Inside a breaker, small solenoids push on the trip and closing levers and need something to sit on. Two 4 mm steel plates stand 76 mm apart, inner face to inner face, each with an upright slot 3.1 x 16.3 mm. From the point midway between the slots, the solenoids' axes are 22 mm left and right. Each has a 30 mm body and an M12 x 1 nose with an 18 mm nut, and kicks back with up to 45 N. One position in the breaker uses both places, the other only the right one. A return spring of up to 7 N hooks on 12 mm above the midpoint. The plates are put on from the sides during assembly. 600 a year.

The slots already offer a fixing, so this is a flat S235 blank, 3 mm thick, with a 16 mm high tab at each end. It is 76 mm wide between the plates and 84 mm over the tabs, which end flush with the plates' outsides. Once both plates are on, it can't come out and needs no screws.

The body of the blank is 36 mm high, enough to back a 30 mm solenoid. Two 12.2 mm holes take the noses, and a 3 mm hole takes the spring.

With both solenoids kicking at 45 N, the bending moment is 45 × 16 = 720 N·mm. Through a hole, 23.8 mm of height is left, so the stress is 720 / 35.7 = 20 MPa. One blank serves both positions; the spare hole does no harm.

The model, in CadQuery:

```python
"""Coil bracket."""

import cadquery as cq

PLATE = 4
FRAME_X = 38
COIL_X = 22
COIL_SPRING_RISE = 12

bracket = (
    cq.Workplane("XY")
    .rect(2 * FRAME_X, 36)
    .extrude(-3)
    .union(cq.Workplane("XY").rect(2 * (FRAME_X + PLATE), 16).extrude(-3))
    .pushPoints([(-COIL_X, 0), (COIL_X, 0)])
    .hole(12.2)
    .pushPoints([(0, COIL_SPRING_RISE)])
    .hole(3)
)

result = bracket
```
